- Job: a slide block that carries a robot's bumper and guides it as it is pushed back 6 mm.
- It runs in a slot with round ends, 16 mm long and 11.5 mm wide, in powder-coated steel sheet 3 mm thick. The slot's ends stop the travel.
- Below: the bumper's flange, 0.6 mm under the sheet. Above: a steel bar whose underside is 12 mm over the sheet. An M5 screw passes from the bumper through the block into the bar and is pulled tight.
- The bumper hangs from the block, which must not drop through the slot.
- Sideways play of 1.5 mm is wanted, so that a struck corner can go back alone.
- Worst load: 300 N against the end of the slot, on one block.
- Dry and dusty; no lubrication.
- 6,000 a year.

The block rubs dry on painted steel, so it is acetal. Everything about it is round, so it is turned from rod and needs no mould.

The slot settles the neck: 16 less 6 mm of travel gives 10 mm diameter, which also leaves the 1.5 mm of side play. At the stop, the neck of 5 mm radius meets a round end of 5.75 mm radius, so it touches only on a narrow strip, 3 mm high. By Hertz's formula, 300 N presses about 51 MPa on the middle of that strip (acetal's modulus: 2,800 MPa). Acetal yields at about 65 MPa, so it bears the knock, but with no great reserve.

The neck is 3.6 mm long for a 3 mm sheet. The screw can therefore be pulled tight against the bar while the sheet stays free by 0.6 mm. Tight means 1 N·m here: that pulls with about 1 kN, or 23 MPa on the 43 mm² of the neck's foot. The 5 N·m that is usual for M5 in steel would press 117 MPa on it and crush the neck. Acetal creeps and the pull fades, so thread locker in the bar's thread keeps the screw from turning out. The head is 20 mm across and overlaps the slot by about 4 mm on each side, and its 12 mm height fills the space up to the bar. A 5.5 mm bore clears the screw. Small chamfers break the leading edges.

CAD program (build123d, mm):

```python
"""Puck. Slides in a slot of the base plate and carries the skirt; z = 0 lies on the skirt."""

from build123d import *

THICK = 3
CLEAR = {2.5: 2.9, 2.9: 3.3, 3: 3.4, 3.5: 3.9, 4: 4.5, 4.8: 5.3, 5: 5.5, 6: 6.6}  # clearance hole for each screw
PLATE_Z = 148  # underside of the base plate
PLATE_TOP = PLATE_Z + THICK
SKIRT_TOP = PLATE_Z - 0.6
PUCK_D = 10
PUCK_HEAD = 20
PUCK_HIGH = 12


def turned(profile):
    """Revolves a profile of (radius, z) about Z."""
    with BuildPart() as part:
        with BuildSketch(Plane.XZ):
            Polygon(*profile, align=None)
        revolve(axis=Axis.Z)
    return part.part


r, neck = CLEAR[5] / 2, PLATE_TOP - SKIRT_TOP

result = turned([(r, 0), (PUCK_D / 2 - 0.4, 0), (PUCK_D / 2, 0.4), (PUCK_D / 2, neck), (PUCK_HEAD / 2, neck), (PUCK_HEAD / 2, neck + PUCK_HIGH - 0.5), (PUCK_HEAD / 2 - 0.5, neck + PUCK_HIGH), (r, neck + PUCK_HIGH)])
```
